This is the body of a toy spring gun that a child tilts by hand. Datum: the tilt axis; the gun points forward.

- Two bricks carry it. Their inner faces are 12.1 mm either side of centre, with 4.9 mm holes recessed 6.2 × 0.8 mm. An O-ring, 4.5 mm bore and 1 mm cord, in each inner recess must hold the aim.
- A wall below has its top 12 mm down and its faces 3.9 mm ahead and behind. Bare studs stand 1.7 mm high on it, and right behind it lies the top of a motor, 15.2 mm down. It must end the swing at 0 and 60 degrees, with 10 N at the muzzle.
- A 7.6 mm spring, seated 2 mm behind the axis, drives an 8.0 mm piston with 6 N.
- A keyed muzzle is glued in, its flange 64 mm ahead; its spigot tapers from 9.3 to 8.6 mm over 32 mm.
- The trigger has a 7.8 mm wide hub on a 4.7 mm axle, 17.6 mm ahead and 10.2 mm up. Its 3.2 mm wide tooth enters 33.3 to 37.2 mm ahead. Its 4 mm return spring stands over the tilt axis, 5.6 mm high at rest, round two equal pegs, one on the trigger and one on this part. They must meet after 8 degrees and end the trigger's travel.
- 20,000 a year.

Bore, pivots, lugs and stops in one piece suit injection moulding in ABS. It is moulded lying, with slides for the bore and the lug holes. The long core needs draft, so the bore narrows from 9.4 mm at the mouth to 8.0 mm at its floor, and the piston still runs free where it is cocked. The outside is 12.6 mm, which leaves 1.6 mm of wall at the muzzle.

The journals are 4.6 mm. They leave 0.8 mm in the recess for the 1 mm cord, so the ring is squeezed by a fifth and brakes the tilt.

A keel reaches 19 mm down in front of the wall and a heel hangs behind it. Both push across the wall's studs and do not lift them. With 10 N at the muzzle the keel takes 640/15.5 = 41 N, about 16 MPa at its root.

Two 3 mm lugs, 8.2 mm apart, hold the trigger, and a peg centres its spring.

The part in CadQuery (millimetres):

```python
"""Barrel. Along +z from its trunnions; +y is up. Two lugs carry the trigger.
Keel and heel are its stops: they straddle the lintel, so that they load the trunnion bricks across their studs"""

import math
import cadquery as cq

PITCH = 8
PLATE = 3.2
BRICK = 3 * PLATE
SEAM = 0.1  # each face stands this far inside its cell
WALL = 1.5
ROOF = 1.2
DRAFT = 0.6  # degrees
SEAT = PLATE - ROOF  # sets the place and length of the slot for the trigger's tooth
LEAD_IN = 0.3
WEB = 1.0  # depth of the peg's root, and length of its taper
HOLE = 4.9
HOLE_HIGH = 5.6
RUNNING = 0.2
BUSH = 7.2
ROD = 3.2
BARREL_D, BARREL_BORE, BARREL_LONG, BREECH = 12.6, 9.4, 64, 4
MUZZLE_KEY = 2
SPRING_FLOOR = 2
SPRING_WIRE, SPRING_OUTER, SPRING_FITTED = 0.3, 4, 5.6
TRIGGER_AT, TRIGGER_HIGH, TRIGGER_TURN = 17.6, 10.2, 8  # its pad lies over the trunnions, so that firing leaves the aim alone
NOTCH_AT = 34
JOURNAL = 4.6
LINTEL_DROP = 2 * PLATE + HOLE_HIGH  # down to the top of the lintel, whose two faces end the barrel's swing
KEEL_DEEP, KEEL_THICK = 19, 2.4  # below the trunnions, with the barrel stowed
HEEL_DEEP, HEEL_LONG = 14.6, 16  # below the trunnions, with the barrel raised; behind them
CANNON_TURN = 60


def span(studs):
    return studs * PITCH - 2 * SEAM


def lean(high, angle=DRAFT):
    return high * math.tan(math.radians(angle))


def turned(*points):
    """A solid turned about z from its (radius, z) outline."""
    return cq.Workplane("XZ").polyline(points).close().revolve(360, (0, 0, 0), (0, 1, 0))


TRUNNIONS = 1.5 * PITCH - 3 * SEAM
PEG_LONG = (SPRING_FITTED - TRIGGER_AT * math.sin(math.radians(TRIGGER_TURN))) / 2  # the two pegs in the spring end the trigger's travel


def barrel_bore():
    r = BARREL_BORE / 2
    floor = r - lean(BARREL_LONG + SPRING_FLOOR)
    return turned((0, -SPRING_FLOOR), (floor, -SPRING_FLOOR), (r, BARREL_LONG - LEAD_IN), (r + LEAD_IN, BARREL_LONG), (0, BARREL_LONG))


def peg():
    r = SPRING_OUTER / 2 - SPRING_WIRE - RUNNING
    return turned((0, -WEB), (r, -WEB), (r, PEG_LONG - WEB), (LEAD_IN, PEG_LONG), (0, PEG_LONG))


def barrel_heel():
    """A fin behind the breech. With the barrel raised, its upright face lies against the back of the lintel."""
    face, tip = lean(LINTEL_DROP + BRICK - HEEL_DEEP) - span(1) / 2, -HEEL_DEEP / math.tan(math.radians(CANNON_TURN))
    raised = [(LEAD_IN - LINTEL_DROP, face), (-HEEL_DEEP, face), (-HEEL_DEEP, tip)]
    c, s = math.cos(math.radians(CANNON_TURN)), math.sin(math.radians(CANNON_TURN))
    outline = [(y * c - z * s, y * s + z * c) for y, z in raised]
    side = (
        cq.Workplane("YZ")
        .polyline([*outline, (BREECH, -BREECH), (outline[0][0], -BREECH)])
        .close()
        .extrude(ROD, both=True)
    )
    return (
        cq.Workplane("XZ")
        .rect(ROD, 2 * HEEL_LONG)
        .extrude(BARREL_D / 2, taper=DRAFT)
        .mirror("XZ", union=True)
        .intersect(side)
    )


r, lug = BARREL_D / 2, PITCH / 2 + SEAM
j, end = JOURNAL / 2, 2.5 * PITCH - SEAM
collar = [(j, TRUNNIONS - WALL), (BUSH / 2, TRUNNIONS - WALL), (BUSH / 2, TRUNNIONS), (j, TRUNNIONS)]

lug_side = (
    cq.Workplane("YZ")
    .center(TRIGGER_HIGH / 2, TRIGGER_AT)
    .slot2D(TRIGGER_HIGH + PITCH + SEAM * 5, PITCH + SEAM * 5)
    .extrude(PITCH, both=True)
)
axle_hole = cq.Workplane("YZ").center(TRIGGER_HIGH, TRIGGER_AT).circle(HOLE / 2).extrude(PITCH, both=True)
lugs = (
    cq.Workplane("ZX", origin=(lug + WALL, 0, TRIGGER_AT))
    .rect(PITCH + SEAM * 4, 2 * WALL)
    .extrude(2 * PITCH, taper=DRAFT)
    .intersect(lug_side)
    .cut(axle_hole)
    .mirror("YZ", union=True)
)

keel = (
    cq.Workplane("XZ", origin=(0, 0, span(1) / 2 - lean(LINTEL_DROP + BRICK) + PITCH / 2))
    .rect(KEEL_THICK, PITCH)
    .extrude(KEEL_DEEP, taper=DRAFT)
)
trunnion = turned((0, 0), (j, 0), *collar, (j, end - LEAD_IN), (j - LEAD_IN, end), (0, end))
spring_seat = cq.Workplane("XZ", origin=(0, r, 0)).circle(SPRING_OUTER / 2 + LEAD_IN).extrude(WEB)

part = turned((0, -BREECH - 2 * LEAD_IN), (ROD / 4, -BREECH - 2 * LEAD_IN), (r, -BREECH), (r, BARREL_LONG), (0, BARREL_LONG))
part = part.union(barrel_heel()).union(keel)
for s in (1, -1):
    part = part.union(trunnion.rotate((0, 0, 0), (0, 1, 0), 90 * s))
part = (
    part.union(lugs)
    .union(peg().rotate((0, 0, 0), (1, 0, 0), -90).translate((0, r, 0)))
    .union(spring_seat)
    .cut(barrel_bore())
    .cut(cq.Workplane("XY", origin=(0, r, NOTCH_AT + SEAT)).box(PLATE + 2 * RUNNING, r, 3 * SEAT))
    .cut(cq.Workplane("XY", origin=(0, r, BARREL_LONG)).box(MUZZLE_KEY + SEAM, r, 2 * (MUZZLE_KEY + SEAM)))
)

result = part
```
